- Lower half of the clamp that joins a two-motor pod to a drone's arm tube.
- Datum: the tube's axis, at the clamp's middle; x runs toward the motors, whose axis is at x = 34.5 mm.
- Tube: 22.2 mm outside, 0.9 mm wall, with a 4.1 mm hole underneath at x = −4.5 for a 4 mm dowel.
- Upper half: two M3 screws come down at x = 3, 14 mm each side.
- The lower motor plate lies flat 10.5 mm below the axis. Its fork is 19 mm wide inside, with M3 screws at x = −2.5, 14 mm each side.
- The pod's cover begins at x = 8.7.
- Load: 32 N of thrust at the motors, 1.1 N m at the clamp. The motors must stay upright and the pod must not slide off.
- 160 a year.

Friction alone could let the pod turn or creep, so a dowel pressed into a reamed 3.98 mm seat enters the tube wall. It fixes both the angle and the place along the arm.

The section is a round crown between two flat ears. The ears' outer faces lie 10.5 mm from the axis and carry the motor plate. The crown, 13.5 mm in radius, stands in the plate's fork; its 3 mm fillets end just inside the 19 mm gap. The wall over the 22.25 mm bore is 2.4 mm.

The ears stop 3 mm short of the clamp's mid-plane, so the screws close on the tube before the halves can meet. That leaves 7.5 mm of ear for the M3 threads.

It is one constant section 17 mm long, so it is milled upright from aluminium. The four threads and the dowel seat are then made in a jig from the bore side.

The part in build123d (millimetres):

```python
"""Pod saddle. The lower half of the pod's clamp; its dowel sets the motors upright and keeps the pod on the arm.

Drawn upside down: z points down from the tube's axis, x toward the motors."""

from build123d import *

M3 = 3
PIN_SEAT = 3.98
CLAMP_BORE = 22.25
HOUSING_H = 21
SOCKET_END, SOCKET_FLOOR = 43, 26  # distances from the motor's axis
SOCKET_L = SOCKET_END - SOCKET_FLOOR
SOCKET_W = 36
SOCKET_R = 13.5
SOCKET_SLOT = 6
EAR_Y = 14
FORK_SCREW_X = -2.5
SOCKET_SCREW_X = 3
POD_DOWEL_X = -4.5
SIDES = (-1, 1)


def half_clamp(width, low, high):
    with BuildSketch() as section:
        with Locations((0, low)):
            Rectangle(width, high - low, align=(Align.CENTER, Align.MIN))
        Circle(CLAMP_BORE / 2, mode=Mode.SUBTRACT)
    return section.sketch


def crowned_section(radius, width, ear, slit):
    """Half of a clamp: a round crown between two flat ears."""
    with BuildSketch() as section:
        Circle(radius)
        Rectangle(width, 2 * ear)
        fillet([v for v in section.vertices() if 0 < abs(v.X) < radius - 0.1], 3)
        add(half_clamp(2 * width, slit / 2, width), mode=Mode.INTERSECT)
    return section.sketch


def pod_section():
    return crowned_section(SOCKET_R, SOCKET_W, HOUSING_H / 2, SOCKET_SLOT)


POD_CLAMP_HOLES, FORK_HOLES = ([(x, s * EAR_Y) for s in SIDES] for x in (SOCKET_SCREW_X, FORK_SCREW_X))

with BuildPart() as saddle:
    extrude(Plane.YZ * pod_section(), amount=SOCKET_L / 2, both=True)
    with Locations(*POD_CLAMP_HOLES, *FORK_HOLES):
        Hole(M3 / 2)
    with Locations((POD_DOWEL_X, 0)):
        Hole(PIN_SEAT / 2)

result = saddle.part
```
